The main jet of a pool cleaner leaves through an opening in its lid. That opening needs a guard that passes 4.2 L/s and keeps out fingers and toys.

Requirements, in mm, x forward from mid-machine, y left, z up from the pool floor:

- The lid's opening has corners at (-111.7, ±27.2) and (-158.3, ±40.4), rounded by 8.3.
- The lid's outside lies at z 276 at the front of the opening and z 270 at its back, on the centre line.
- Two screw bosses under the lid, ahead of the opening, end at z 263 at (-104, ±14). They take 3.5 mm screws from below.
- No gap wider than 8.
- It is in full view, in sun and chlorinated water.
- 60,000 a year.

Sun and a visible face point to ASA, moulded in colour. The grille follows the lid's opening with 0.3 mm of clearance at its foot, which the draft widens to 0.4 to 0.5 mm at the lid, and stands 1 mm proud of the lid's curve.

Five cross bars, 1.8 mm thick at the foot and about 1.5 mm at the top, leave gaps of 5 to 6 mm, under the 8 mm limit. Two fore-and-aft bars, at y ±11, tie them together. All stand upright and are 10 to 16 mm deep, so the mould opens straight up and needs no slides.

A tab, 2.5 mm thick, reaches forward under the lid and meets the two bosses at z 263. The screws go in from below, so none shows. The gate sits on this tab too, where its mark is hidden. The underside is flat and serves as the parting face.

The model, in CadQuery:

```python
"""Top grille. Rear outlet, screwed under the lid by a tab."""

import math
import cadquery as cq

WALL = 2.5
FINE_DRAFT = 0.6


def slope(angle):
    return math.tan(math.radians(angle))


CLEAR_D = 4
CROWN_Y = 130
CROWN = [
    (-215, 257, 22, 2), (-165, 269, 19, 2), (-115, 275.5, 16, 2), (-60, 279, 14, 2), (0, 281, 13, 2), (55, 280, 13, 2),
    (100, 274.5, 12.5, 2.2), (132, 264, 10, 3), (158, 253, 22, 4.4), (182, 239, 44, 4.8), (206, 218, 60, 4.6),
]
TOP_GRILLE = [(-112, 27), (-158, 40)]
TOP_GRILLE_Z = 260.5
TOP_GRILLE_SCREWS = [(-104, 14), (-104, -14)]


def both(half):
    """A closed outline from its left half."""
    return [*half, *((x, -y) for x, y in reversed(half) if y)]


def smooth(curve, stations):
    """Cubic arcs that follow a curve from station to station without a kink."""
    way = lambda t, step: (curve(t + 0.01) - curve(t - 0.01)) * (step / 0.06)
    return [
        cq.Edge.makeBezier([curve(a), curve(a) + way(a, b - a), curve(b) - way(b, b - a), curve(b)])
        for a, b in zip(stations, stations[1:])
    ]


def vault(rows, inset, half=165):
    """A loft through cross sections with a crowned top, set down from the surface by inset."""
    high = lambda row, y: row[1] - row[2] * (abs(y) / CROWN_Y) ** row[3]
    wires = []
    for k, row in enumerate(rows):
        before, after = rows[max(k - 1, 0)], rows[min(k + 1, len(rows) - 1)]

        def section(y):
            rise = (high(after, y) - high(before, y)) / (after[0] - before[0])
            lean = high(row, y + 0.5) - high(row, y - 0.5)
            return cq.Vector(row[0], y, high(row, y) - inset * math.hypot(1, rise, lean))

        corners = [section(half), cq.Vector(row[0], half, -inset), cq.Vector(row[0], -half, -inset), section(-half)]
        top = smooth(section, [half * i / 3 for i in (-3, -1, 1, 3)])
        rest = [cq.Edge.makeLine(a, b) for a, b in zip(corners, corners[1:])]
        wires.append(cq.Wire.assembleEdges(top + rest))
    return cq.Workplane(obj=cq.Solid.makeLoft(wires))


def top_grille_plan(grow=0, z0=250, draft=0):
    """The rounded outline drawn up from z0; it narrows by the draft."""
    core = cq.Workplane("XY").polyline(both(TOP_GRILLE)).close().offset2D(-8).val()
    sections = [
        core.offset2D(8 + grow - (z - z0) * slope(draft))[0].moved(cq.Location(cq.Vector(0, 0, z)))
        for z in (z0, 290)
    ]
    return cq.Workplane(obj=cq.Solid.makeLoft(sections, True))


(front, _), (back, _) = TOP_GRILLE

bars = cq.Workplane("XY", origin=(0, 0, TOP_GRILLE_Z - 2))
bar_height = 292 - (TOP_GRILLE_Z - 2)
cross_bars = (
    bars.pushPoints([(back + (front - back) * (k + 0.2) / 6.4, 0) for k in range(1, 6)])
    .rect(1.8, 100)
    .extrude(bar_height, taper=FINE_DRAFT)
)
long_bars = (
    bars.pushPoints([((back + front) / 2, y) for y in (-11, 11)])
    .rect(front - back + 10, 1.8)
    .extrude(bar_height, taper=FINE_DRAFT)
)
gaps = top_grille_plan(-WALL, TOP_GRILLE_Z - 1, -FINE_DRAFT).cut(cross_bars).cut(long_bars)

tab = (
    cq.Workplane("XY", origin=(front + 5.5, 0, TOP_GRILLE_Z))
    .box(15, 38, WALL, centered=(True, True, False))
    .edges("|Z")
    .fillet(1)
)
screws = cq.Workplane("XY", origin=(0, 0, 255)).pushPoints(TOP_GRILLE_SCREWS).circle(CLEAR_D / 2).extrude(15)

grille = (
    top_grille_plan(0, TOP_GRILLE_Z, FINE_DRAFT)
    .intersect(vault(CROWN, -1))
    .union(tab)
    .cut(gaps)
    .cut(screws)
)

result = grille
```
